Once a turn, a turntable has to find its zero by an inductive switch, and something under its aluminium plate must trip that switch. The switch is 12 mm in diameter and looks up from 240 mm off the turning axis, with its face 5.5 mm below the plate; it wants steel 1 to 2 mm away. The plate turns at up to 90°/s. Below it, a screw head reaches to 3.6 mm from the plate within 229 mm of the axis, and a guard's edge to 7 mm from it. M4 threads in the plate, 7 mm deep, may be placed freely. The firm builds 500 turntables a year, each with one flag.

A steel pad screwed flat under the plate does the job. At 4 mm thick it brings steel to 1.5 mm from the switch and still passes 3 mm above the guard. S235 is magnetic and cheap, and the laser cuts it with its outline finished.

Across the path it is 16 mm wide, 2 mm more than the switch on each side, and it runs from 232 to 248 mm off the axis, so it misses the screw head. Along the path it is 40 mm long. At 90°/s that lasts 40 / (240 × 1.57) = 0.1 s, ample for a controller to see.

Two M4 screws, 26 mm apart, keep it from twisting. Their heads are countersunk, because standing heads would strike the switch. About 17 mm of plain steel remains between the countersinks, more than the switch's face. Zinc plating keeps rust off.

The part in FreeCAD (millimetres):

```python
"""Home flag. The face that the switch sees is on top."""

import FreeCAD as App
import Part
from FreeCAD import Vector


def pair(x, y):
    return [(x, -y), (x, y)]


FLAG_L = 40
FLAG_W = 16
FLAG_T = 4
FLAG_SCREWS = pair(0, FLAG_L / 2 - 7)


def countersunk_hole(x, y, radius, sink_radius):
    # A 90 degree countersink is as deep as the radius grows
    depth = sink_radius - radius
    hole = Part.makeCylinder(radius, FLAG_T + 2, Vector(x, y, -1))
    sink = Part.makeCone(radius, sink_radius, depth, Vector(x, y, FLAG_T - depth))
    return hole, sink


flag = Part.makeBox(FLAG_W, FLAG_L, FLAG_T, Vector(-FLAG_W / 2, -FLAG_L / 2, 0))
corners = [e for e in flag.Edges if e.BoundBox.ZLength > FLAG_T / 2]
flag = flag.makeFillet(2, corners)

for x, y in FLAG_SCREWS:
    for tool in countersunk_hole(x, y, 4.5 / 2, 9.2 / 2):
        flag = flag.cut(tool)

result = flag.removeSplitter()
Part.show(result)
```
